A toothed belt pulls a drawer through this piece, which also tells a light gate when the drawer is home.

Datum: drawer's side face, at the belt's mid-height; x along the belt, y away from the drawer, z up; mm.

- Drawer: M3 threads at x = ±5, z = 17.
- Belt: 6 wide, its back at y = 3.04. A clamp block presses it on with M3 screws at x = 0, z = ±6.5.
- Light gate: slot 5 wide about y = 1.5, open below, from z = 27.5 to 35.5; 6 long, centred on x = 0 at home.
- Belt pull: up to 60 N either way.
- Room: the deck is at z = -13 and a fixed bridge at z = 35. At the ends of travel the pulley flanges come within 13 of x = 0.
- Yearly need: 1,500.

The drawer's side, the belt's back and the gate's slot are parallel, so a flat piece serves all three. Sheet of 3.04 mm exactly fills the space between the drawer and the belt's back. It is 5052 aluminium, laser-cut, with its holes drilled and tapped in a jig.

The body is 20 mm wide, at least 3 mm short of the flanges at the ends of travel. The clamp's two M3 threads get six turns in the sheet, so no nuts are needed against the drawer.

The belt pulls 17 mm below the drawer's screws: 60 x 17 = 1,020 N mm. That puts about 100 N on each screw, 10 mm apart, and 7 MPa in the section through their holes.

Above the body a tab 8 mm wide is the gate's flag. It reaches z = 33.5, which is 6 mm into the slot and 1.5 mm below the bridge. At 3 mm thick it has 1 mm of air on each side.

The part in CadQuery (millimetres):

```python
"""Belt bracket, drawn flat on the drawer's side face: y here is the brief's z (up), z is its y (away from the drawer), and x runs the other way."""

import cadquery as cq

THICK_SHEET = 3.04
M3_CLEAR = 3.4
ROD_Z = 30
BELT_Z = 13
CLAMP_W = 20
CLAMP_SCREWS = (-6.5, 6.5)
BRACKET_SCREWS = (-5, 5)

bracket = (
    cq.Workplane("XY")
    .polyline([
        (-CLAMP_W / 2, -10),
        (CLAMP_W / 2, -10),
        (CLAMP_W / 2, 23),
        (4, 26),
        (4, 33.5),
        (-4, 33.5),
        (-4, 26),
        (-CLAMP_W / 2, 23),
    ])
    .close()
    .extrude(THICK_SHEET)
    .edges("|Z")
    .fillet(1.6)
    .faces(">Z")
    .workplane(origin=(0, 0, 0))
    .pushPoints([(0, z) for z in CLAMP_SCREWS])
    .hole(3)  # tapped
    .pushPoints([(x, ROD_Z - BELT_Z) for x in BRACKET_SCREWS])
    .hole(M3_CLEAR)
)

result = bracket
```
